An air-driven rack of module 0.3 and 20° pressure angle has to turn a vertical spindle by 180° in 6.13 mm of travel, through this part. With z = 0 at the rack's mid-height, the rack's pitch line lies 2.025 mm from the axis and its plain back wall 2.4 mm; two 3 × 6 × 2.5 ball bearings have their facing sides at z = ±3.8, and the driven coupling below offers a 3 mm bore from z = −7.6 to −12.1, then a 2 mm square hole down to a shaft end at −14.9. The rack pushes with 14 N, or 28 mN m, every second or so for 16 hours a day; the part must drop in from above through a 6 mm bore and lift out again, and 600 are made a year.

Half a turn in 6.13 mm fixes the pitch radius at 1.95 mm, so 13 teeth. That few would be undercut below a profile shift of 0.24; the pitch line at 2.025 gives 0.25. The tip diameter is 4.65 mm, which clears the rack's back wall by 0.075 and passes the 6 mm bore.

I turn it from 420 stainless, hob the teeth, harden it for the steady duty, then grind the journals and tail. The journals are 2.99 mm, thinner than the 3.3 mm tooth root, so the hob runs out over them. They slip into the bearings, and nothing is pressed through the balls. Shoulders of 3.7 mm locate the bearings at ±3.8.

The tail is a 1.98 mm square, 2.8 long. At 28 mN m its torsion is 28 / (0.208 × 1.98³) = 17 MPa. The teeth are chamfered at their lower end, where they enter the rack.

CAD program (FreeCAD, mm):

```python
"""Pinion."""

import FreeCAD as App
import Part
from FreeCAD import Vector
from math import cos, pi, radians, sin, tan

LEAD = 0.3
RACK_Z = 81.6
BEARING_W = 2.5  # MR63ZZ
DOG_Z = 61.2
DOG_H = 12.8
DOG_PILOT_L = 4.5
DOG_SQUARE = 2
MODULE, TEETH, SHIFT = 0.3, 13, 0.25
PRESSURE_ANGLE, BACKLASH = 20, 0.02
PITCH_R = MODULE * TEETH / 2
TOOTH_PITCH = pi * MODULE
RACK_LINE = PITCH_R + SHIFT * MODULE
TIP_D, ROOT_D = 2 * (RACK_LINE + MODULE), 2 * (RACK_LINE - 1.25 * MODULE)
FACE_W, PINION_SPAN, PINION_SHOULDER_D, PINION_BORE = 6.4, 7.6, 3.7, 3  # the bore of its bearings and of the dog
JOURNAL_D = PINION_BORE - 0.01  # a slip fit: nothing is pressed through the balls, and the pinion lifts out
TAIL_D, TAIL_AF, TAIL_L = 2.7, DOG_SQUARE - 0.02, 2.8  # the square that drives the dog
TAIL_ROOT = RACK_Z - (DOG_Z + DOG_H - DOG_PILOT_L)
TAIL_END = TAIL_ROOT + TAIL_L

ORIGIN, AXIS = Vector(0, 0, 0), Vector(0, 0, 1)


def half_section(*corners):
    """The half section of a round piece, from its corners as (diameter, z)."""
    points = [Vector(d / 2, 0, z) for d, z in corners]
    return Part.Face(Part.makePolygon(points + points[:1]))


def flats(count, across, turn=0):
    """What the square tail's flats take away; unturned, one of them faces -y."""
    flat = Part.makePlane(across / 4, across * 1.2, Vector(across / 2, -across * 0.6, 0))
    return [flat.rotated(ORIGIN, AXIS, turn - 90 + i * 360 / count) for i in range(count)]


def tooth_gaps():
    """The pinion's involute gaps; a tooth points along +x."""
    alpha = radians(PRESSURE_ANGLE)
    base = PITCH_R * cos(alpha)
    start = (TOOTH_PITCH / 4 - SHIFT * MODULE * tan(alpha) + BACKLASH / 2) / PITCH_R - (tan(alpha) - alpha)
    flank = [Vector(base * (cos(start + t) + t * sin(start + t)), base * (sin(start + t) - t * cos(start + t)), 0) for t in (0, 0.17, 0.34, 0.51, 0.68, 0.85)]
    root = Vector(ROOT_D / 2 * cos(start), ROOT_D / 2 * sin(start), 0)
    involute = Part.BSplineCurve()
    involute.interpolate(flank)
    side = [Part.makeLine(root, flank[0]), involute.toShape()]
    other_side = [edge.mirror(ORIGIN, Vector(0, 1, 0)) for edge in reversed(side)]
    outside = Part.makeLine(flank[-1], Vector(flank[-1].x, -flank[-1].y, 0))
    bottom = Part.Arc(root, Vector(ROOT_D / 2, 0, 0), Vector(root.x, -root.y, 0)).toShape()
    gap = Part.Face(Part.Wire(side + [outside] + other_side + [bottom]))
    return [gap.rotated(ORIGIN, AXIS, (180 + i * 360) / TEETH) for i in range(TEETH)]


face, span, top = FACE_W / 2, PINION_SPAN / 2, PINION_SPAN / 2 + BEARING_W
section = half_section((0, top), (JOURNAL_D - 2 * LEAD, top), (JOURNAL_D, top - LEAD), (JOURNAL_D, span), (PINION_SHOULDER_D, span), (PINION_SHOULDER_D, face),
                       (TIP_D, face), (TIP_D, LEAD - face), (TIP_D - 2 * LEAD, -face), (PINION_SHOULDER_D, -face), (PINION_SHOULDER_D, -span), (JOURNAL_D, -span),
                       (JOURNAL_D, LEAD - TAIL_ROOT), (TAIL_D, -TAIL_ROOT), (TAIL_D, LEAD - TAIL_END), (TAIL_D - 2 * LEAD, -TAIL_END), (0, -TAIL_END))
# the seam of the round faces falls in a tooth gap
pinion = section.revolve(ORIGIN, AXIS, 360).rotated(ORIGIN, AXIS, 180 / TEETH)
for gap in tooth_gaps():
    for height in (span, -span):
        pinion = pinion.cut(gap.extrude(Vector(0, 0, height)))
for flat in flats(4, TAIL_AF):
    pinion = pinion.cut(flat.translated(Vector(0, 0, -TAIL_END)).extrude(Vector(0, 0, TAIL_L)))

result = pinion.removeSplitter()
Part.show(result)
```
